- Closes the gearbox in each swinging wheel arm of a robot vacuum and forms the arm's outer pivot.
- Datum: motor axis, which is also the pivot axis, and the gearbox floor, z 0. x runs to the wheel axle at 56.1 mm.
- Case: open rim at z 11.4, outline radius 17 round the motor and 20 round the axle. 2.9 mm screws at (14, ±20.4) and (78.8, 0).
- Steel gear pins, 2 mm, at x 15 and 34.5, ending at z 12.7.
- The acetal axle gear ends in a 3.4 mm stub, z 10.4 to 12.6: up to 21 N at 86 rpm.
- Chassis: a saddle of 8.2 mm diameter in a wall from z 16.7 to 18.7. The arm swings 25° and loads it with up to 22 N.
- Left and right arms are mirror images.
- Dust and hair outside, grease inside. 200,000 a year.

Everything the cover meets lies symmetrically about the line of shafts, so one moulding serves both hands.

PA6 lets the acetal stub run in a plain 3.55 mm bore. Over about 1.6 mm of length, 21 N is 3.9 MPa, which is modest at 86 rpm.

The plate is 2.4 mm thick. A lip laps 0.8 mm into the case to locate it and keep hair out. The first pin seat is round and the second is a slot, so small errors in pitch do not stop the cover closing. Both seats are 0.7 mm deeper than the pins reach.

The pivot is an 8 mm trunnion on a 13 mm collar, which runs 0.3 mm from the chassis wall and takes side thrust. With 22 N acting 1.3 mm from its root, the hollow trunnion sees only about 0.6 MPa. It is cored from inside to a wall of 1.8 mm.

The part in OpenSCAD (millimetres):

```openscad
// Wheel cover.

$fn = 96;
eps = 0.01;

DRAFT = 0.6;
LEAD_IN = 0.4;
GATE_SINK = 0.6;
CLEAR = 3.3;
// gears: module, teeth
PINION = [0.5, 12];
FIRST_WHEEL = [0.5, 48];
FIRST_PINION = [0.6, 13];
SECOND_WHEEL = [0.6, 52];
SECOND_PINION = [0.8, 12];
AXLE_WHEEL = [0.8, 42];
PIN_D = 2;
PLATE = 2.4;
CASE_WALL = 1.8;
CASE_DEPTH = 11.4;
COVER_SEAT = 2;

function spacing(a, b) = a[0] * (a[1] + b[1]) / 2;

// How far each shaft of the straight spur train lies from the motor.
FIRST_SHAFT = spacing(PINION, FIRST_WHEEL);
SECOND_SHAFT = FIRST_SHAFT + spacing(FIRST_PINION, SECOND_WHEEL);
ARM = SECOND_SHAFT + spacing(SECOND_PINION, AXLE_WHEEL);

WHEEL_CASE_R = [17, 20];
WHEEL_EARS = [[14, -20.4], [14, 20.4], [ARM + 22.7, 0]];

top = CASE_DEPTH + PLATE;

// Two circles on the x axis and their tangents.
module case_outline(inset = 0) {
    hull() {
        circle(WHEEL_CASE_R[0] - inset, $fn = 192);
        translate([ARM, 0]) circle(WHEEL_CASE_R[1] - inset, $fn = 192);
    }
}

// An outline extruded from start to end.
module block(start, end) {
    translate([0, 0, start]) linear_extrude(end - start) children();
}

// A true cylinder: a journal, a seat or a short hole.
module rod(d, start, end) {
    translate([0, 0, start]) cylinder(d = d, h = end - start);
}

// A cored hole of diameter d at start, narrowing toward end.
module cored_hole(d, start, end) {
    translate([0, 0, start - eps])
        cylinder(
            r1 = d / 2 + eps * tan(DRAFT),
            r2 = d / 2 - (end - start) * tan(DRAFT),
            h = end - start + eps
        );
}

module slot(width, travel) {
    hull()
        for (x = [-travel / 2, travel / 2])
            translate([x, 0]) circle(d = width);
}

module ear_outline(root = 3.2) {
    translate([-root, -3.3]) square([root, 6.6]);
    circle(3.3);
}

// An ear points away from the line of the shafts.
module ear_place(ear) {
    translate(ear)
        rotate(atan2(ear[1], ear[0] - min(max(ear[0], 0), ARM)))
            children();
}

// The lip laps into the case.
module lip() {
    block(CASE_DEPTH - 0.8, CASE_DEPTH + eps)
        difference() {
            case_outline(CASE_WALL + 0.15);
            case_outline(CASE_WALL + 1.15);
        }
}

// thrust collar and trunnion
module trunnion() {
    translate([0, 0, top])
        rotate_extrude()
            polygon([
                [0, -eps], [13 / 2, -eps], [13 / 2, 2.6], [8 / 2, 2.6],
                [8 / 2, 5.2 - LEAD_IN], [8 / 2 - LEAD_IN, 5.2], [0, 5.2]
            ]);
}

difference() {
    union() {
        lip();
        block(CASE_DEPTH, top) {
            case_outline();
            for (ear = WHEEL_EARS) ear_place(ear) ear_outline();
        }
        for (x = [FIRST_SHAFT, SECOND_SHAFT])
            translate([x, 0]) {
                rod(4.4, CASE_DEPTH - 0.8, CASE_DEPTH + eps);
                rod(5, top - eps, top + 0.8);
            }
        trunnion();
        translate([ARM, 0]) rod(7, CASE_DEPTH - 0.8, top + 0.4);
    }

    for (ear = WHEEL_EARS)
        ear_place(ear) rod(CLEAR, CASE_DEPTH - eps, top + eps);

    translate([FIRST_SHAFT, 0])
        rod(PIN_D + 0.05, CASE_DEPTH - 0.8 - eps, CASE_DEPTH + COVER_SEAT);
    // the second seat is a slot
    translate([SECOND_SHAFT, 0])
        block(CASE_DEPTH - 0.8 - eps, CASE_DEPTH + COVER_SEAT)
            slot(PIN_D + 0.05, 0.4);

    cored_hole(8.6, CASE_DEPTH, top + 0.4);
    cored_hole(4.4, top, top + 3.6);

    // with room for the scar of the gear's gate
    translate([ARM, 0])
        rod(3.55, CASE_DEPTH - 0.8 - eps, CASE_DEPTH + 1.2 + GATE_SINK);
}
```
